In a robot's forearm three shafts run one inside the other. This is the outermost; it takes a gear wheel's torque to a reducer at the far end.

Positions are from the rear end of the wheel's splined bore, forward.
- Wheel: internal spline, module 1, 58 teeth, pressure angle 25°, to 29 mm; then a plain 62 mm bore from 30 to 62 mm. A ball bearing sits on the wheel from 10 to 26 mm.
- Lip seal for a 65 mm shaft at 593 to 603 mm.
- Reducer: internal spline, module 1, 60 teeth, pressure angle 25°, from 623 to 657 mm. It must slide, as the forearm grows with heat.
- Inside runs a 45 mm shaft. It needs a needle bearing 45 × 52 × 20 at the front and a thin seal 45 × 52 × 4 at the rear.
- 50 Nm peak, 1,760 rpm.
- 100 a year.

Torque is no problem: at the thinnest neck, 55.3 mm outside and 50 mm inside, 50 Nm gives under 5 MPa. The neighbours set the diameters. A 50 mm bore clears the inner shaft by 2.5 mm, and a 65 mm outside suits the lip seal, which leaves a 7.5 mm wall.

At the rear a spline drives and a 62.03 mm land, pressed into the wheel, centres. The land begins well ahead of the wheel's bearing, so the press fit doesn't swell the bearing's seat. The spline enters first and lines the shaft up.

The front spline is 32 mm long and free to slide. Each spline has a 15 mm neck beside it for the hob to run out, and a cone after the front neck lifts the seal's lip on. Pockets in both ends take the needle bearing and the thin seal.

C45 is turned, splined, induction-hardened under the lip and ground there.

The part in CadQuery (millimetres):

```python
"""Outer shaft. z runs forward; the rear end of the wheel's splined bore, from which the brief measures, is at z = 215."""

import math
import cadquery as cq

PRESS = 0.03
SEAT = 0.015
EDGE = 0.5
SPLINE_PLAY = 0.02
SPLINE_ANGLE = 25
RUN_OUT = 15  # neck behind a spline, for the hob


def polar(r, angle):
    return r * math.cos(math.radians(angle)), r * math.sin(math.radians(angle))


def gap_angle(module, teeth, r):
    """Half of a tooth gap at this radius, in degrees."""
    pitch = module * teeth / 2
    base = pitch * math.cos(math.radians(SPLINE_ANGLE))
    involute = lambda r: math.sqrt(max(r * r / base**2 - 1, 0)) - math.acos(min(base / r, 1))
    return math.degrees(math.pi / (2 * teeth) + SPLINE_PLAY / (2 * pitch) - involute(pitch) + involute(r))


def spur_teeth(blank, module, teeth, z0, z1):
    """Cuts involute teeth on a blank; the first tooth points to +x."""
    root, tip = module * (teeth / 2 - 1.25), module * (teeth / 2 + 1.1)
    flank = [(r, gap_angle(module, teeth, r)) for r in (root, (root + tip) / 2, tip)]
    one, other = ([polar(r, 180 / teeth + side * a) for r, a in flank] for side in (-1, 1))
    gap = (
        cq.Workplane("XY", origin=(0, 0, z0))
        .moveTo(*one[0])
        .threePointArc(one[1], one[2])
        .threePointArc(polar(tip, 180 / teeth), other[2])
        .threePointArc(other[1], other[0])
        .close()
        .extrude(z1 - z0)
        .val()
    )
    gaps = [gap.rotate(cq.Vector(0, 0, 0), cq.Vector(0, 0, 1), 360 * k / teeth) for k in range(teeth)]
    return blank.cut(cq.Workplane(obj=cq.Compound.makeCompound(gaps)))


def tip_d(module, teeth):
    return module * (teeth + 2)


def neck_d(module, teeth):
    return round(module * (teeth - 2.7), 1)


B6908_OUTSIDE, B6908_WIDTH = 62, 12  # ball bearing 6908-2RS C3 40x62x12
HK4520_OUTSIDE, HK4520_WIDTH = 52, 20  # sealed drawn-cup needle bearing HK4520-2RS 45x52x20
J4_WHEEL_Z0 = 197
FOREARM_END = 868
OUTER_D = (65, B6908_OUTSIDE, 50)
J4_HUB_END = 277
MIDDLE_BEARING_Y = J4_WHEEL_Z0 + 6
OUTER_START = MIDDLE_BEARING_Y + B6908_WIDTH
OUTER_END = FOREARM_END + 2
SPLINE_MODULE = 1
OUTER_TEETH = 60
OUTER_SPLINE_Z0 = OUTER_END - 32
MIDDLE_SEAL_D, MIDDLE_SEAL_WIDTH = 52, 4
WHEEL_TEETH = 58
WHEEL_SPLINE_Z0, WHEEL_SPLINE_Z1 = OUTER_START + 1, OUTER_START + 29
WHEEL_TIP_D = tip_d(SPLINE_MODULE, WHEEL_TEETH)
WHEEL_NECK_D = neck_d(SPLINE_MODULE, WHEEL_TEETH)
WHEEL_NECK_END = WHEEL_SPLINE_Z1 + RUN_OUT
OUTER_PRESS_D = OUTER_D[1] + PRESS
OUTER_TIP_D = tip_d(SPLINE_MODULE, OUTER_TEETH)
OUTER_NECK_D = neck_d(SPLINE_MODULE, OUTER_TEETH)
OUTER_NECK_Z0 = OUTER_SPLINE_Z0 - RUN_OUT
NEEDLE_SEAT_D = HK4520_OUTSIDE - SEAT

# corners (diameter, z)
OUTER_SHAFT = [
    # outside, z rising
    (WHEEL_TIP_D - 2 * EDGE, WHEEL_SPLINE_Z0),
    (WHEEL_TIP_D, WHEEL_SPLINE_Z0 + EDGE),
    (WHEEL_TIP_D, WHEEL_SPLINE_Z1),
    (WHEEL_NECK_D, WHEEL_SPLINE_Z1),
    (WHEEL_NECK_D, WHEEL_NECK_END),
    (WHEEL_TIP_D, WHEEL_NECK_END),
    (OUTER_PRESS_D, WHEEL_NECK_END + 2),
    (OUTER_PRESS_D, J4_HUB_END),
    (OUTER_D[0] - 2 * EDGE, J4_HUB_END),
    (OUTER_D[0], J4_HUB_END + EDGE),
    (OUTER_D[0], OUTER_NECK_Z0 - 3),
    (OUTER_TIP_D, OUTER_NECK_Z0),
    (OUTER_NECK_D, OUTER_NECK_Z0),
    (OUTER_NECK_D, OUTER_SPLINE_Z0),
    (OUTER_TIP_D, OUTER_SPLINE_Z0),
    (OUTER_TIP_D, OUTER_END - EDGE),
    (OUTER_TIP_D - 2 * EDGE, OUTER_END),
    # bore, z falling
    (NEEDLE_SEAT_D + 2 * EDGE, OUTER_END),
    (NEEDLE_SEAT_D, OUTER_END - EDGE),
    (NEEDLE_SEAT_D, OUTER_END - HK4520_WIDTH),
    (OUTER_D[2], OUTER_END - HK4520_WIDTH),
    (OUTER_D[2], WHEEL_SPLINE_Z0 + MIDDLE_SEAL_WIDTH),
    (MIDDLE_SEAL_D, WHEEL_SPLINE_Z0 + MIDDLE_SEAL_WIDTH),
    (MIDDLE_SEAL_D, WHEEL_SPLINE_Z0 + EDGE),
    (MIDDLE_SEAL_D + 2 * EDGE, WHEEL_SPLINE_Z0),
]

part = (
    cq.Workplane("XZ")
    .polyline([(d / 2, z) for d, z in OUTER_SHAFT])
    .close()
    .revolve(360, (0, 0, 0), (0, 1, 0))
)
part = spur_teeth(part, SPLINE_MODULE, WHEEL_TEETH, WHEEL_SPLINE_Z0, WHEEL_SPLINE_Z1)
part = spur_teeth(part, SPLINE_MODULE, OUTER_TEETH, OUTER_SPLINE_Z0, OUTER_END)

result = part
```
